Under each fork of a driverless pallet stacker runs a leg with two load wheels, one behind the other. This part is one flank of the leg's tip and joins the wheel axles to the leg's steel plate.

- Heights are from the floor, lengths from the shoulder where the plate narrows from 128 to a tongue 96 wide. The tongue is 220 long and lies between 28 and 68 high.
- The axles are 20 in diameter. They lie at 318 and 422, at heights of 42 and 41, and must not turn.
- Wheel and shims need 95 between the two flanks.
- The lowered fork leaves 75 of height, and 68 to each side of the leg's middle.
- A leg carries up to 1,060 kg, with at most 750 on one axle. Each flank takes half.
- 240 are needed a year.

The flank is a beam that hangs from the tongue, so height matters most. A 16 x 50 flat bar in S355 stands from 22 to 72 above the floor, 3 under the fork. Its outer face is 64 from the leg's middle, 4 inside the limit.

The bar starts 2 from the shoulder and laps 218 along the tongue. It is taller than the 40 plate, which leaves a corner above and below for fillet welds.

At the tongue's end, with 750 kg on the far axle, it bears (3.7 kN x 202 + 1.5 kN x 98) / 6,667 mm³ = 134 MPa.

The bar is sawn to length, with its tip cut at 15°. The two 20 holes are reamed in line after welding, because welding would pull finished holes apart. Above each, an M8 hole runs down from the top edge for a set screw that stops the axle from turning.

CAD program (OpenSCAD, mm):

```openscad
// Leg bar. Along y, with its underside on z = 0, which is 22 above the floor; the plate's shoulder is at y = 880.

$fn = 96;

LEG_BAR_W = 16;
LEG_BAR_H = 50;
LEG_TIP = 1332;
LEG_Z = 22;
LEG_MITRE = 15;
LEG_WELD_GAP = 2;
LEG_SHOULDER = 880;
ROLLER_D = 82;
ROLLER_YS = [1198, 1302];
AXLE_D = 20;
ROLLER_RISE = 1;
ROLLER_AXLES = [
    [ROLLER_YS[0], ROLLER_D / 2 + ROLLER_RISE],
    [ROLLER_YS[1], ROLLER_D / 2]
];

root = LEG_SHOULDER + LEG_WELD_GAP;
tip = LEG_TIP - LEG_BAR_H * tan(LEG_MITRE);

module holes(points, diameter) {
    for (p = points)
        translate(p) circle(d = diameter);
}

module drill(points, diameter, depth) {
    for (p = points)
        translate(p) cylinder(d = diameter, h = depth);
}

module bar() {
    difference() {
        rotate([90, 0, 90])
            linear_extrude(height = LEG_BAR_W, center = true)
                difference() {
                    polygon([[root, 0], [LEG_TIP, 0], [tip, LEG_BAR_H], [root, LEG_BAR_H]]);
                    holes([for (a = ROLLER_AXLES) [a[0], a[1] - LEG_Z]], AXLE_D);
                }
        drill([for (a = ROLLER_AXLES) [0, a[0], a[1] - LEG_Z]], 8, LEG_BAR_H);  // set screws
    }
}

bar();
```
